In a signalling figure's elbow, this lever turns a rod's push into the swing of a forearm. Sizes are from the elbow's axis, along the forearm. A hub sits on one face with a 17.95 mm spigot, 14 mm long, and two M6 bolts at ±17 mm. The rod's ball is held by an M6 screw 50 mm out, 67° above the forearm's line, and pushes with up to 700 N. The forearm is a channel, 32 mm wide inside with 28 mm of free height, that starts at 68 mm and has M6 bolts at 82 and 124 mm; spacers on these bolts fill the width that the lever leaves. A cover curves round the axis at 62 mm, with a notch for the forearm, where no finger may be sheared; the notch runs 35° past each end of the swing. A baton's tip, 612 mm out, may be tugged sideways with 100 N. Twenty a year, for left and right arms.

The notch decides the shape. A plain lever would sweep its edges past it, so I make a full disc of 120 mm, which keeps the notch shut at every angle and clears the cover by 2 mm. From it a blade, 24 mm high and ending at 136 mm, runs into the channel. At either end of the swing the notch still leaves some 25 mm beside the blade, room for a finger.

The sideways tug decides the thickness. At the blade's root, 100 N × 553 mm = 55 N m on 24 × 15 mm gives 61 MPa. At the first bolt hole it is 81 MPa, even if the channel takes nothing there. Aluminium 6061-T6 plate, 15 mm, carries that and keeps the moving arm light. It leaves 17 mm of the channel's width to the spacers, so that the bolts clamp both flanges and don't bend them in.

The thickness also gives the M6 threads for hub and ball more than twice their diameter. The blank is laser-cut; the bore is reamed to 18 mm in a jig, so that the spigot centres it. Chamfers on both faces let it serve either arm.

The part in CadQuery (millimetres):

```python
"""Rocker. A full disc, which offers a finger no edge, with a blade that carries the channel; reamed for the hub's spigot"""

import math
import cadquery as cq

CLEAR_M6 = 6.6
TAPPED_M6 = 6
ROCKER_R = 50
ROCKER_LEAD = 67
DISC_R, ROCKER_T, BLADE_H, BLADE_TO, BLADE_BOLTS = 60, 15, 24, 136, (82, 124)
HUB_BOLTS = (17, -17)
HUB_SPIGOT_D = 18
ROCKER_PIN = (ROCKER_R * math.cos(math.radians(ROCKER_LEAD)), ROCKER_R * math.sin(math.radians(ROCKER_LEAD)))

HUB_CHAMFER = 0.5
ROCKER_TAPPED = [ROCKER_PIN, *[(r, 0) for r in HUB_BOLTS]]

blade = (
    cq.Workplane("XY")
    .box(BLADE_TO, BLADE_H, ROCKER_T, centered=(False, True, True))
    .edges("|Z")
    .fillet(4)
)

# the inner corners where the blade leaves the disc
corners = cq.selectors.BoxSelector((DISC_R / 2, -BLADE_H, -ROCKER_T), (DISC_R - 0.1, BLADE_H, ROCKER_T))

result = (
    cq.Workplane("XY")
    .circle(DISC_R)
    .extrude(ROCKER_T / 2, both=True)
    .union(blade)
    .edges("|Z")
    .edges(corners)
    .fillet(3)
    .faces(">Z")
    .workplane(origin=(0, 0, 0))
    .tag("top")
    .hole(HUB_SPIGOT_D)
    .workplaneFromTagged("top")
    .pushPoints(ROCKER_TAPPED)
    .hole(TAPPED_M6)
    .workplaneFromTagged("top")
    .pushPoints([(r, 0) for r in BLADE_BOLTS])
    .hole(CLEAR_M6)
    .edges("%CIRCLE")
    .filter(lambda e: abs(e.radius() - HUB_SPIGOT_D / 2) < 0.01)
    .chamfer(HUB_CHAMFER)
)
```
